- One of two identical shutter vanes that close a light beam from both sides.
- Datum: its shaft's axis. The beam's centre is 22 mm away; the window is 37 mm along the swing and 31 mm along the shaft.
- The shaft is 4 mm thick, with a flat 1.2 mm below its axis and M1.6 threads at 0 and ±12 mm along it.
- Shut, the vanes lie level, the second turned half round, so its underside faces up. The tips must overlap without touching.
- Open, each has swung down by 87° and must leave the window clear.
- Free radius round the shaft: 23.5 mm. Free length along it: 38 mm.
- Motion: a full stroke in 35 ms; 650,000 rad/s² if it hits the end stop.
- It must not reflect light. 50 a year.

A light vane makes a fast shutter, so this is 0.3 mm strip and weighs 2 g. It has to be spring-hard: at the end stop its own inertia, 0.32 kg mm², bends it with 0.21 N m, or about 400 MPa at the root. Soft stainless would stay bent.

The vane is clamped under the shaft's flat, then climbs a 30° ramp to 2 mm above the axis. Turned half round, its partner's tip lies 2 mm below, so the two pass with 3.7 mm between them. A reach of 22.7 mm gives 1.4 mm of overlap. More lift would cost light: open, the raised tip of one vane stands only 0.16 mm outside the window.

At 34 mm wide it covers the window by 1.5 mm at each end. It is cut flat with three 1.8 mm holes, bent to the step and blackened.

CAD program (FreeCAD, mm):

```python
"""Vane. About its shaft: x toward the tip, y along the shaft."""

import FreeCAD as App
import Part
from FreeCAD import Vector
from math import cos, radians, sin, tan

CLEAR = {1.6: 1.8, 2: 2.4, 2.5: 2.9, 3: 3.4, 4: 4.5, 5: 5.5}
VANE_FLAT = 1.2
SPRING_T, SPRING_BEND_R, RAMP = 0.3, 1.2, 30
VANE_REACH, VANE_W, VANE_HEEL, VANE_KNEE, VANE_LIFT = 22.7, 34, 2, 7, 2
VANE_SECTION = (-VANE_HEEL, VANE_KNEE, VANE_REACH, -VANE_FLAT - SPRING_T / 2, VANE_LIFT)
VANE_SCREWS_Y = (-12, 0, 12)


def drill(shape, points, z, d, depth):
    """Drill holes down from height z."""
    holes = [Part.makeCylinder(d / 2, depth, Vector(x, y, z - depth)) for x, y in points]
    return shape.cut(holes)


def bend(centre, r, start, end):
    """Three points on an arc in the XZ plane, angles in degrees from x toward z."""
    angles = [radians(a) for a in (start, (start + end) / 2, end)]
    return [Vector(centre[0] + r * cos(a), 0, centre[1] + r * sin(a)) for a in angles]


def joggle(start, knee, end, low, high):
    """The section of a spring strip whose middle runs at height low up to knee, then up a ramp to height high."""
    half = SPRING_T / 2
    middle_r = SPRING_BEND_R + half
    setback = middle_r * tan(radians(RAMP / 2))
    top = knee + (high - low) / tan(radians(RAMP))
    lower = (knee - setback, low + middle_r)
    upper = (top + setback, high - middle_r)
    inner, outer = SPRING_BEND_R, SPRING_BEND_R + SPRING_T

    # each run is a point or the three points of a bend, in order around the section
    runs = [
        [Vector(start, 0, low - half)],
        bend(lower, outer, -90, RAMP - 90),
        bend(upper, inner, 90 + RAMP, 90),
        [Vector(end, 0, high - half)],
        [Vector(end, 0, high + half)],
        bend(upper, outer, 90, 90 + RAMP),
        bend(lower, inner, RAMP - 90, -90),
        [Vector(start, 0, low + half)],
    ]
    edges = []
    for run, following in zip(runs, runs[1:] + runs[:1]):
        if len(run) == 3:
            edges.append(Part.Arc(*run).toShape())
        edges.append(Part.LineSegment(run[-1], following[0]).toShape())
    return Part.Face(Part.Wire(edges))


section = joggle(*VANE_SECTION)
vane = section.translated(Vector(0, -VANE_W / 2, 0)).extrude(Vector(0, VANE_W, 0))
vane = drill(vane, [(0, y) for y in VANE_SCREWS_Y], 0, CLEAR[1.6], 2 * VANE_FLAT)

result = vane
Part.show(result)
```
